Design the front end of a robotic mower: it carries a sprung bumper and the charging contacts.

Datum: x ahead of the rear axle, y from the centreline, z above ground, in mm.
- Fixed to the body's front wall, near x 515 and leaning 1.5°, by 3.9 mm screws from inside at (y ±28, z 104) and (±36, 146). Above z 169 the body's rim juts out to x 534. Three screws are driven up into this rim from below, at (x 525, y ±53) and (525.5, 0), once the front end is on; their way must stay free.
- The bumper's rear edge rests at x 574 and moves back 20. Two shoulder screws, 8 mm thick with 60 mm shoulders, carry it at (±67, 98); their heads rest at x 520. A hit on one wing mustn't jam it.
- Springs of 12.4 mm bore at (±42, 97).
- End of stroke: 300 N.
- A sensor board behind the bumper's magnet at (0, 97), with screws at (±12, 101.5).
- Contact plates bolted with M3 at (±22, 141) on a face at x 569; their blades stand 24 apart and reach x 585.
- Outdoors.

The bumper's stroke has to end on something firm, so I put an upright chin wall at x 554, exactly 20 mm behind the bumper's edge. Ribs behind it tie the guides to the lower screw posts, which take the 300 N into the body.

Each guide is close above and below its 8 mm screw, 0.12 mm at the throat, but flares sideways by 4 mm a side toward the front. A blow on one wing can then swing the bumper instead of wedging it. Short tubes, 11.6 mm across, centre the springs.

Above the chin, a tongue stands between the two contact blades. Its draft leaves it 0.9 mm clear of each blade at the foot and 1.1 mm at the tip, so it doesn't back them when the dock's contacts squeeze from both sides. The blades, of 0.8 mm brass 24 mm wide, carry that themselves: 10 N at a tip bends one by about 0.1 mm. The tongue only catches a blade that a hard knock bends inward. Recesses beside it hold the plates' feet.

I mould it in ASA for sunlight, with 2.5 mm walls. Guides, posts and spring tubes all lie lengthwise, so one straight draw forms them.

The model, in build123d:

```python
"""Nose."""

import math
from build123d import *

BUMP = 20
SKIN = 2.5
RIB = 1.8
DRAFT, FINE = 1.5, 0.6  # degrees on walls, and on ribs and bosses
GAP = 0.4  # between neighbouring covers


def slope(degrees):
    return math.tan(math.radians(degrees))


def both(half):
    """The closed outline whose left half runs from the rear to the front."""
    return [(x, -y, *r) for x, y, *r in half] + half[::-1]


def oblong(x0, x1, y0, y1, r=0):
    return [(x0, y0, r), (x1, y0, r), (x1, y1, r), (x0, y1, r)]


def outline(corners, inset=0, plane=Plane.XY):
    """A polygon of corners (u, v, radius), drawn in by inset."""
    points = [Vector(c[0], c[1]) for c in corners]
    hand = math.copysign(1, sum(a.cross(b).Z for a, b in zip(points, points[1:] + points[:1])))
    turns = []
    for k, here in enumerate(points):
        come, go = (here - points[k - 1]).normalized(), (points[(k + 1) % len(points)] - here).normalized()
        inward = Vector(-come.Y - go.Y, come.X + go.X) * (hand / (1 + come.dot(go)))
        tip, bend = here + inward * inset, math.atan2(come.cross(go).Z, come.dot(go))
        r = corners[k][2] if len(corners[k]) > 2 else 0
        if not r:
            turns.append([tip])
            continue
        r = max(r - inset * math.copysign(1, bend * hand), 0.6)
        back = r * math.tan(abs(bend) / 2)
        turns.append([tip - come * back, tip + (go - come).normalized() * (r / math.cos(bend / 2) - r), tip + go * back])
    edges = []
    for turn, following in zip(turns, turns[1:] + turns[:1]):
        if len(turn) > 1:
            edges.append(Edge.make_three_point_arc(*turn))
        edges.append(Edge.make_line(turn[-1], following[0]))
    return plane * Face(Wire(edges))


def tapered(corners, levels, plane=Plane.XY):
    """A ruled loft of one outline through levels (height, inset)."""
    return Solid.make_loft([outline(corners, inset, plane.offset(h)).outer_wire() for h, inset in levels], ruled=True)


def drafted(corners, wide, narrow, inset=0, draft=DRAFT, plane=Plane.XY):
    """An outline extruded with draft, from the height where it is widest."""
    return tapered(corners, [(wide, inset), (narrow, inset + abs(narrow - wide) * slope(draft))], plane)


def across(corners, inset=0, y0=-300, y1=300):
    """A side profile (x, z, radius) extruded across the mower."""
    return Solid.extrude(outline(corners, inset, Plane.XZ.offset(-y0)), (0, y1 - y0, 0))


def turned(profile, at=(0, 0), plane=Plane.XY):
    """A profile (radius, height, corner radius) revolved about the plane's normal."""
    return plane.location * Pos(*at) * Solid.revolve(outline(profile, 0, Plane.XZ), 360, Axis.Z)


def rod(d, h0, h1, at=(0, 0), draft=0, plane=Plane.XY):
    """A round of diameter d at h0, which grows toward h1 by the draft."""
    return turned([(0, h0), (d / 2, h0), (d / 2 + abs(h1 - h0) * slope(draft), h1), (0, h1)], at, plane)


def common(first, *others):
    for other in others:
        found = first.intersect(other)
        first = Compound(found.solids()) if len(found.solids()) > 1 else found.solids()[0]
    return first


def joined(first, *others):
    return first.fuse(*others).clean().solids()[0]


def without(first, *others):
    found = first.cut(*others).solids()
    return Compound(found) if len(found) > 1 else found[0]


def hollow(outer, inner, *kept):
    """A shell: the room inside is cleared but for the bosses and ribs that are kept."""
    return without(outer, without(inner, *kept) if kept else inner)


def rib(a, b, tip, root, thick=RIB, plane=Plane.XY):
    """A drafted rib from a to b, thinnest at its tip."""
    side = (Vector(*b) - Vector(*a)).normalized().cross(Vector(0, 0, 1)) * (thick / 2)
    corners = [(p[0] + s * side.X, p[1] + s * side.Y) for p, s in ((a, 1), (b, 1), (b, -1), (a, -1))]
    return tapered(corners, [(tip, 0), (root, -abs(tip - root) * slope(FINE))], plane)


BIG, SMALL = (8, 3.2, 4.4, 9.5), (6.2, 2.4, 3.3, 7.5)
HALL_PITCH, HALL_SENSOR = 24, 4.5  # a Hall board's screws, and its sensor from the line between them


def bosses(spots, tip, root, size=BIG, plane=Plane.XY):
    return [rod(size[0], tip, root, at, FINE, plane) for at in spots]


def pilots(spots, mouth, floor, size=BIG, plane=Plane.XY, draft=FINE):
    """Blind pilot holes with a lead-in."""
    r, way = size[1] / 2, math.copysign(1, floor - mouth)
    profile = [(0, mouth - way * 0.2), (r + 0.6, mouth - way * 0.2), (r, mouth + way * 0.4), (r - abs(floor - mouth) * slope(draft), floor), (0, floor)]
    return [turned(profile, at, plane) for at in spots]


def holes(spots, d, h0, h1, plane=Plane.XY):
    return [rod(d, h0, h1, at, 0, plane) for at in spots]


def hall_screws(place):
    """Where the two screws of a Hall board stand."""
    return [(place * Pos(s * HALL_PITCH / 2, 0)).position for s in (1, -1)]


CUT = Mode.SUBTRACT
FLOOR_Z = 82
BAND_Z = 169
RIM_Z = 197
LID_Z = 200
BAND_HALF = [(180, 109, 8), (388, 124, 20), (436, 77, 25), (506, 77, 14), (534, 58, 10)]
BAND = both(BAND_HALF)
TUB = both([(x, y, r) for (x, y, _), r in zip(BAND_HALF, (34, 40, 12, 30, 30))])
FLANGE = 17  # from the band in to the tub's own wall


def tub_wall(z):
    """How far the tub's wall lies inside the band at that height."""
    return FLANGE + (RIM_Z - z) * slope(DRAFT)


NOSE_SCREWS = [(s * y, z) for y, z in ((28, 104), (36, 146)) for s in (1, -1)]  # y, z


def tub_body(d=0):
    return drafted(TUB, RIM_Z + d, FLOOR_Z + d, FLANGE + d)


NOSE_X, NOSE_WALL, NOSE_BACK, NOSE_LOW, NOSE_TOP = 586, 569, 520, 542, 187
NOSE_FRONT = [(-78, 124), (-46, 124), (-46, 156), (-12, 156), (-12, 125), (12, 125), (12, 156), (46, 156), (46, 124), (78, 124), (78, NOSE_TOP + 0.5, 3), (-78, NOSE_TOP + 0.5, 3)]
BUMPER_BACK = 574
CHIN_X, CHIN_FOOT, CHIN_TOP, CHIN_HALF = BUMPER_BACK - BUMP, 86, 125, 83  # the wall on which the bumper's stroke ends
NOSE_STEP = 155
NOSE_LOWER = [(-CHIN_HALF, CHIN_FOOT, 3), (CHIN_HALF, CHIN_FOOT, 3), (CHIN_HALF, NOSE_STEP, 3), (70, NOSE_STEP), (70, 163), (-70, 163), (-70, NOSE_STEP), (-CHIN_HALF, NOSE_STEP, 3)]
GUIDES, GUIDE_BOLT, GUIDE_FLARE = [(67, 98), (-67, 98)], (8, 60), 4  # y, z; shoulder screws ISO 7379; each guide flares, so that a hit on one wing swings the bumper
GUIDE_END, SPRING_Z = NOSE_BACK, 97
SPRING_SPOTS, SPIGOT = [(42, SPRING_Z), (-42, SPRING_Z)], (11.6, 8, 9)  # outside, bore, length
STUD_Y, STUD_Z = 22, 141
BUMPER_HALL = Pos(CHIN_X - SKIN - 1, 0, SPRING_Z + HALL_SENSOR) * Rot(0, -90, 0) * Rot(0, 0, -90)  # its sensor lies on the magnet's axis


def nose_body(d=0):
    side = [(500, 60), (NOSE_X, 60), (NOSE_X, 159, 4), (565, NOSE_TOP - 1, 4), (565, 200), (500, 200)]
    upper = common(drafted(NOSE_FRONT, NOSE_BACK - d, 590, d, 1, Plane.YZ), across(side, d), tapered(both([(480, 110), (563, 110), (NOSE_X + 1, 46)]), [(60, d), (200, d)]))
    step = [(500, 60), (CHIN_X, 60), (CHIN_X, CHIN_TOP), (NOSE_WALL, CHIN_TOP + 0.4), (NOSE_WALL, 200), (500, 200)]
    lower = common(drafted(NOSE_LOWER, NOSE_LOW - d, NOSE_WALL + 1, d, 1, Plane.YZ), across(step, d), tapered(both([(480, 90), (552, 90), (580, 62)]), [(60, d), (200, d)]))
    return joined(upper, lower)


def behind_nose():
    """What is cleared behind the nose: below its upper part, and where the tub's band lies."""
    return [across([(480, 60), (NOSE_LOW, 60), (NOSE_LOW, NOSE_STEP + 0.5), (480, NOSE_STEP + 2)]), drafted(oblong(-50.4, 50.4, 140, 160.4), 480, NOSE_LOW, 0, 1, Plane.YZ),
            tapered(BAND, [(BAND_Z - 2, -GAP), (LID_Z, -GAP)])]


def guide(at, d=0):
    """The bore for a shoulder screw, d outside its face: close above and below, and flaring sideways from its throat."""
    r, ends = GUIDE_BOLT[0] / 2 + 0.12 + d, []
    for x, wide, high in ((GUIDE_END, 0.5, 0), (CHIN_X - d / 2, 0.5 + GUIDE_FLARE, 0.3)):
        ends.append(outline(oblong(at[0] - r - wide, at[0] + r + wide, at[1] - r - high, at[1] + r + high, r - 0.3), 0, Plane.YZ.offset(x)).outer_wire())
    return Solid.make_loft(ends, ruled=True)


def spigots(tip, root):
    """The tubes that centre the bumper's springs."""
    outside, bore, _ = SPIGOT
    return [without(rod(outside, tip, root, at, FINE, Plane.YZ), rod(bore, root, tip, at, FINE, Plane.YZ)) for at in SPRING_SPOTS]


hall, board = [(at.Y, at.Z) for at in hall_screws(BUMPER_HALL)], BUMPER_HALL.position.X
posts = [(at, BAND_HALF[-1][0] - tub_wall(at[1] + 4.5), NOSE_WALL if at[1] > CHIN_TOP else CHIN_X) for at in NOSE_SCREWS]
with BuildPart() as nose:
    add(hollow(nose_body(), nose_body(SKIN)))
    add(behind_nose(), mode=CUT)
    add([rod(8.6, end - 1, wall - 1, at, FINE, Plane.YZ) for at, end, wall in posts] + [guide(at, SKIN) for at in GUIDES] + spigots(CHIN_X + SPIGOT[2], CHIN_X - 1))
    # ribs behind the chin wall carry a blow from its ends and from the guides to the screw posts
    ribs = [rib((y, CHIN_FOOT + 1.4), (y, CHIN_TOP + 1), NOSE_LOW, CHIN_X - 1, 1.4, Plane.YZ) for y, _ in GUIDES + NOSE_SCREWS[:2]]
    for (y, z), post in zip(GUIDES, NOSE_SCREWS):
        ribs += [rib(post, (y, z), GUIDE_END + 1, CHIN_X - 1, 1.6, Plane.YZ), rib((y, z), (math.copysign(CHIN_HALF - 1.6, y), z), NOSE_LOW, CHIN_X - 1, 1.4, Plane.YZ)]
    room = tapered(both([(GUIDE_END + 1, 34), (GUIDE_END + 11, 48), (GUIDE_END + 11, 90), (CHIN_X, 90)]), [(60, 0), (200, 0)])  # leaves the way to the tub's rim screws free
    add([common(web, room) for web in ribs])
    add(bosses(hall, board, CHIN_X - 1, SMALL, Plane.YZ) + bosses(hall, board + 10.2, CHIN_X - 1, SMALL, Plane.YZ))
    add(tub_body(), mode=CUT)
    add([rod(4.6, end + 17, wall + 1, at, FINE, Plane.YZ) for at, end, wall in posts] + [hole for at, end, _ in posts for hole in pilots([at], end - 0.2, end + 14, BIG, Plane.YZ)]
        + pilots(hall, board, board + 8.6, SMALL, Plane.YZ) + [guide(at) for at in GUIDES] + holes([(STUD_Y, STUD_Z), (-STUD_Y, STUD_Z)], 3.4, NOSE_WALL - 4, NOSE_WALL + 1, Plane.YZ), mode=CUT)

result = nose.part
```
